A probe head must tilt freely about two crossed axes to lie flat on a wall. This part is the middle link of that joint. Datum: the point where the axes cross.

- Inside: a 13 mm plastic ball, which pitches ±18° on two 2 x 6 mm pins. The pins have to stay in this part and reach at least 2 mm into the ball.
- Outside: a cup with a plain 21.2 mm bore, which yaws ±18° on two shoulder screws at right angles to the pins. These have a 3 mm shoulder and an M2 thread 3 mm long. The cup is changed by removing them.
- The screws must not touch the ball.
- The cup's bore ends 6 mm behind the datum.
- Load: 10 N along the bore, from ball to cup.
- Gel and dust may get in. 40 a year.

The ring has to fit between a 13 mm ball and a 21.2 mm bore and still tilt. Its bore is 13.1 mm. Outside it is 20.6 mm and crowned like a ball. A plain cylinder of that diameter and 6 mm width would reach 10.3 cos 18° + 3 sin 18° = 10.7 mm from the centre when tilted, and jam in the cup's 10.6 mm radius.

That leaves about 3.7 mm of wall at the pivots. Brass holds a press fit and an M2 thread in so short a length, and does not rust in gel. The ring is turned, and the pivot holes are made in a jig.

The pin holes are reamed to 1.98 mm, so the 2 mm pins press in flush and reach 2.2 mm into the ball. The M2 screws enter 3 mm and stop 0.7 mm short of the bore. Each pin carries 5 N.

CAD program (build123d, mm):

```python
"""Gimbal ring. Crowned outside, so that it swings in the cup's bore; the plastic ball swings in its own."""

import math
from build123d import *

BALL_D = 13
GIMBAL_D = 20.6
GIMBAL_W = 6
PIN_IN_BRASS = 1.98
SHOULDER_THREAD = (2, 3)
BASE = (Align.CENTER, Align.CENTER, Align.MIN)
CUT = Mode.SUBTRACT
X = Vector(1, 0, 0)
Y = Vector(0, 1, 0)


def rods(starts, way, d, length, mode=Mode.ADD):
    """Round bosses, or holes with mode CUT, from each start along way."""
    with Locations(*(Plane(Vector(*p), z_dir=way) for p in starts)):
        Cylinder(d / 2, length, align=BASE, mode=mode)


def ball_edge(d, along):
    """The radius of a ball of diameter d at this distance from its centre."""
    return math.sqrt(d * d / 4 - along * along)


with BuildPart() as ring:
    with BuildSketch(Plane.XZ):
        with BuildLine():
            edge, bore, half = ball_edge(GIMBAL_D, GIMBAL_W / 2), BALL_D / 2 + 0.05, GIMBAL_W / 2
            ThreePointArc((edge, -half), (GIMBAL_D / 2, 0), (edge, half))
            Polyline((edge, half), (bore, half), (bore, -half), (edge, -half))
        make_face()
    revolve(axis=Axis.Z)
    rods([(-GIMBAL_D, 0, 0)], X, PIN_IN_BRASS, 2 * GIMBAL_D, CUT)
    rods([(0, -GIMBAL_D, 0)], Y, SHOULDER_THREAD[0], 2 * GIMBAL_D, CUT)

result = ring.part
```
